A wheel's hub motor bolts to an upright carrier on the suspension. This part is the carrier's face, between the motor and two upright cheeks. 600 a year.

Datum: the wheel axis, at the motor's flat mounting face.

- Motor: a pilot 34 mm across and 13 mm long on the axis; four M6 threads at 38 mm each side, 29 mm above and below.
- Its cable leaves 34.5 mm above the axis. The cable's 19 mm plug must pass through.
- Cheeks: 4 mm steel, 43 mm apart inside, welded to this part. Their notches for it run from 38.3 mm below the axis to 54.3 mm above.
- Loads: 70 N m of drive torque; 2.4 kN fore and aft at the tyre, 99 mm out from the mounting face.
- Wet and muddy.

I make it a flat plate of 6 mm S355, laser-cut, 94 mm wide and 92 mm high, so it drops into the cheeks' notches with 0.6 mm to spare.

The kerb load is the hardest on the plate. It gives 2,400 x 0.099 = 238 N m, which the screws take as a couple 76 mm apart: 3.1 kN on each side. The screws lie 12.5 mm outside the cheeks, so the plate bends by 39 N m over its 92 mm height, or 71 MPa. Drive torque adds only about 370 N of shear a screw.

A 34.3 mm hole centres the pilot, and the four screw holes are 6.6 mm. The cable hole is 22 mm, so the plug passes without being taken off its cable; 6 mm of metal remains between it and the pilot hole. Above the screws the corners slope in to 59 mm, just wider than the cheeks.

CAD program (CadQuery, mm):

```python
"""Carrier web. The origin is the wheel axis at the motor's mounting face; y points up, z to the motor.
AXLE_Z, WEB_LOW and WEB_TOP are heights above the ground."""

import cadquery as cq

AXLE_Z = 157
CLEAR = {2.5: 2.9, 3: 3.4, 4: 4.5, 5: 5.5, 6: 6.6, 8: 9}  # clearance holes, ISO 273 medium
PLUG_WAY = 22
FORK = 43
CHEEK_T = 4
WEB_T, WEB_W, WEB_LOW, WEB_TOP = 6, 94, 119, 211
PILOT_D = 34
MOUNT_X, MOUNT_Y, GLAND_R = 38, 29, 34.5


def mirrored(half):
    """The points of one half, and their mirror image across x = 0."""
    return [*half, *[(-x, y) for x, y in reversed(half) if x]]


web = (
    cq.Workplane("XY")
    .polyline(mirrored([(WEB_W / 2, WEB_LOW - AXLE_Z), (WEB_W / 2, MOUNT_Y + 10), (FORK / 2 + CHEEK_T + 4, WEB_TOP - AXLE_Z)]))
    .close()
    .extrude(-WEB_T)
    .edges("|Z and (not >Y)")
    .fillet(9)
    .edges("|Z and >Y")
    .fillet(4)
    .faces(">Z")
    .workplane(origin=(0, 0, 0))
    .hole(PILOT_D + 0.3)
    .pushPoints([(0, GLAND_R)])
    .hole(PLUG_WAY)
    .rarray(2 * MOUNT_X, 2 * MOUNT_Y, 2, 2)
    .hole(CLEAR[6])
)

result = web
```
